A drop sensor at the rear of an indoor robot has to watch the floor through the skirt, and this piece holds and frames it. Depths count rearward from the drive axle, heights from the floor. The skirt is 3 mm ABS, leaning 3 degrees, with its outside 412 mm deep. Its window is 38 x 48 mm with 4 mm corners, centred 175 mm left of the middle and 86 mm up; just there the skirt begins to curve into a corner of 78 mm radius. The sensor is 20 x 32 x 12 mm, with two M3 holes 25.4 mm apart. Its lens belongs 406 mm deep and 87 mm up, looking 50 degrees down to the rear, with nothing in its beam. Inside, a caster sweeps out to 385 mm deep; a metal strip lies 115 mm up. Floors are mopped. 300 a year.

A sloping seat, a flared opening and a rim that follows a leaning, curving wall would need slides in a mould. At 300 a year that tool does not pay, so the pod is sintered from black nylon powder, PA12.

A neck with 0.2 mm of play a side fits the skirt's window. Outside, a rim of 44 x 54 mm laps the skirt by 3 mm all round for bonding and stands 1.5 mm proud. Its back is shaped to the skirt's own surface, so it lies flat through the start of the corner.

The sensor is screwed up against a sloping seat, which runs parallel to the beam and faces inward and down, in a pocket 0.2 mm wider on each side. Two holes of 4 mm take heat-set M3 inserts, which survive repeated screwing better than threads in nylon. The mouth starts at 9 x 22 mm and flares by 15 degrees, clear of the beam, and stays open because a pane would collect dirt. The pod ends 396 mm deep, 11 mm short of the caster's sweep. The sensor reaches further in, to 388.5 mm, and clears the sweep by 3.5 mm.

The part in CadQuery (millimetres):

```python
"""Left sensor pod.

x runs to the right, y forward, z up; the origin lies on the floor below the middle of the drive axle, so depths are negative y.
"""

import math
import cadquery as cq

body_w, body_l, body_r = 520, 830, 70
draft = 3
skirt_z, skirt_knee, skirt_top = 32, 116, 146
skirt_foot_w, skirt_foot_l, skirt_foot_r = 504, 818, 95
pod_x, pod_z, pod_size, pod_r, pod_proud = 175, 86, (44, 54), 7, 1.5      # the pod's middle, its rim's size and corners, and how far it stands proud
pod_lap, pod_play, pod_back_y, pod_mouth, pod_flare = 3, 0.2, -396, (9, 22), 15
drop_size, drop_holes = (20, 32, 12), [(-5, -12.7), (-5, 12.7)]                     # the beam runs along x
rear_drop_y, rear_drop_z, rear_drop_dip = -406, 87, 50                              # its lens; meets the floor 195 behind the backing casters
insert_d, insert_l = 4, 4                            # M3 heat-set insert
nose_y = body_l / 2


def tan(degrees):
    return math.tan(math.radians(degrees))


def sin(degrees):
    return math.sin(math.radians(degrees))


def cos(degrees):
    return math.cos(math.radians(degrees))


def rounded(w, l, r):
    """A rectangle with round corners."""
    return cq.Sketch().rect(w, l).vertices().fillet(r)


def skirt_outline(z):
    """Width, length and corner radius of the skirt at a height."""
    inset = (skirt_top - max(z, skirt_knee)) * tan(draft)
    upper, foot = (body_w - 2 * inset, body_l - 2 * inset, body_r - inset), (skirt_foot_w, skirt_foot_l, skirt_foot_r)
    share = min((z - skirt_z) / (skirt_knee - skirt_z), 1)
    return [a + (b - a) * share for a, b in zip(foot, upper)]


def skirt_form(inset):
    """The skirt up to its knee as a solid, inset from its outer face."""
    sections = []
    for z in (skirt_z + inset, skirt_knee):
        w, l, r = skirt_outline(z)
        section = rounded(w - 2 * inset, l - 2 * inset, r - inset)
        sections.append(section.moved(cq.Location(cq.Vector(0, 0, z))))
    return cq.Workplane("XY").placeSketch(*sections).loft(ruled=True)


def pod_block(inset):
    """The pod's outline, inset, run backward from its inner face."""
    return (
        cq.Workplane("XZ", origin=(-pod_x, pod_back_y, pod_z))
        .placeSketch(rounded(pod_size[0] - 2 * inset, pod_size[1] - 2 * inset, pod_r - inset))
        .extrude(nose_y + pod_back_y + pod_proud)
    )


rear_beam = (0, -cos(rear_drop_dip), -sin(rear_drop_dip))
rear_up = (0, sin(rear_drop_dip), -cos(rear_drop_dip))       # from the sensor's seat through the sensor
rear_lens = (-pod_x, rear_drop_y, rear_drop_z)


def make_left_sensor_pod():
    """A bezel in the skirt behind a rear caster. A drop sensor is screwed up against its sloping seat from within, and looks at the floor through an open mouth that flares wider than the beam."""
    l, w, h = drop_size
    seat = cq.Workplane(cq.Plane(origin=rear_lens, xDir=rear_beam, normal=rear_up)).workplane(offset=-h / 2)
    room = seat.pushPoints([(pod_play - 2 * l, 0)]).box(2 * l, w + 2 * pod_play, 2 * l, centered=(False, True, False))
    inserts = seat.pushPoints([(x - l / 2, y) for x, y in drop_holes]).circle(insert_d / 2).extrude(-(insert_l + 1))
    mouth = (
        cq.Workplane(cq.Plane(origin=rear_lens, xDir=tuple(-c for c in rear_up), normal=rear_beam))
        .placeSketch(rounded(*pod_mouth, 1))
        .extrude(1.5 * l, taper=-pod_flare)
    )
    return (
        pod_block(0)
        .cut(skirt_form(0))
        .union(pod_block(pod_lap + pod_play))
        .intersect(skirt_form(-pod_proud))
        .cut(room)
        .cut(mouth)
        .cut(inserts)
    )


result = make_left_sensor_pod()
```
